Five identical spacers go into each racing drone, 10,000 a year in all.

Four stand upright and hold the roof 20 mm above the deck. An M3 × 12 screw enters from below through 7 mm of plates, and an M3 × 6 from above through 1.5 mm. The roof's ears give a seat 5.8 mm across, and the propeller tips pass 6.7 mm from the spacer's axis. Thrust prying at the arm puts a few tens of newtons at most into the lower screw; tightening puts in far more, say 500 N.

The fifth lies across the nose between two camera plates, also 20 mm apart, with an M3 × 6 screw through 1.5 mm at each end. Its axis runs 2.8 mm below the barrel of a level lens, and it must leave the lens free to dip slightly before touching. They are in plain view, and mass matters.

One plain round spacer serves both places if it is thin enough for the lens. At 4.6 mm diameter its surface is 0.5 mm below the level barrel, so the lens can dip a little before it stops. The same diameter sits fully on the roof's ears and leaves 4.4 mm to the propeller tips.

It is turned from aluminium 6061-T6 bar, 20 mm long, then tumbled and anodised red because it shows. A 2.5 mm hole runs right through, which saves weight and is also the tapping size for M3.

Each end is threaded 6.5 mm deep. The longest screw reaches in 5 mm and the others 4.5 mm, so none bottoms out. Round the thread 0.8 mm of wall is left, an area of 9.6 mm². A 500 N preload gives about 52 MPa there. The end edges are broken by 0.2 mm.

The model, in build123d:

```python
"""Standoff."""

from build123d import *

STANDOFF_D, STANDOFF_L, STANDOFF_THREAD, M3_CORE = 4.6, 20, 6.5, 2.5
EDGE = 0.2


def half_section(points):
    """The face (radius, z) from which a round piece is revolved."""
    return Face(Wire.make_polygon([(r, 0, z) for r, z in points]))


r, thread, core, end = STANDOFF_D / 2, 1.5, M3_CORE / 2, STANDOFF_L
with BuildPart() as standoff:
    revolve(half_section([(thread, 0), (r - EDGE, 0), (r, EDGE), (r, end - EDGE), (r - EDGE, end), (thread, end), (thread, end - STANDOFF_THREAD),
                          (core, end - STANDOFF_THREAD), (core, STANDOFF_THREAD), (thread, STANDOFF_THREAD)]), Axis.Z)

result = standoff.part
```
